A lift cylinder on a pallet truck pushes with up to 29.4 kN, and each of its ends needs a pin to hold it between two steel lugs. Measured from the cylinder's centre line, the cylinder's eye reaches 34.5 mm to each side and the lugs stand from 36 to 48 mm; all bores are 20 mm. The eye has an M8 set screw at its middle that can bear on the pin. The pin hardly turns, must not wander sideways, and has to come out endwise for service. We need 400 a year.

The pin works in double shear: 14.7 kN a side over 313 mm2 is 47 MPa. Bending decides. If the eye pressed evenly along its width, the moment would be 14.7 kN x 24.75 mm = 364 N m, or 467 MPa at the surface. Hardened shaft steel stands that, and it comes as ground bar, so the pin is sawn to length, grooved and ground.

It measures 19.95 mm, which slides into the 20 mm bores. At 110 mm long it passes 7 mm beyond each lug. That leaves room for a groove of 15 mm diameter, starting 1.5 mm outside the lug, for an E-clip. The grooves lie outside the lugs, where the pin carries no load. Both ends have a 1 mm chamfer to find the second lug. With the lift columns beside it out, either clip off and the set screw loosened, the pin draws out toward the other side. The set screw stops it turning, so it needs no head or flat.

The part in CadQuery (millimetres):

```python
"""Cylinder pin."""

import cadquery as cq

SIDES = (1, -1)  # left, right
PLAY = 0.05
WELD_ROOM = 1.5  # at each side of a part that lies between or across welded plates
RIB_Y = 42
RIB_T = 12
PIN_D = 20
E_CLIPS = {15: (29, 1.5), 24: (44, 2)}  # DIN 6799: groove, outside, thickness

RAM_CLIP_Y = RIB_Y + RIB_T / 2 + WELD_ROOM


def pin(d, z0, z1, clip=None, clip_z=0.0, ends=SIDES):
    """A ground pin along z; with a clip's size, it has a groove outward of clip_z at those ends."""
    body = (
        cq.Workplane("XY", origin=(0, 0, z0))
        .circle((d - PLAY) / 2)
        .extrude(z1 - z0)
        .faces("|Z")
        .edges()
        .chamfer(1)
    )
    if clip:
        for s in ends:
            groove = (
                cq.Workplane("XY", origin=(0, 0, s * (clip_z - 0.025)))
                .circle((d + 1) / 2)
                .circle(clip / 2)
                .extrude(s * (E_CLIPS[clip][1] + 0.05))
            )
            body = body.cut(groove)
    return body


result = pin(PIN_D, -55, 55, 15, RAM_CLIP_Y)
```
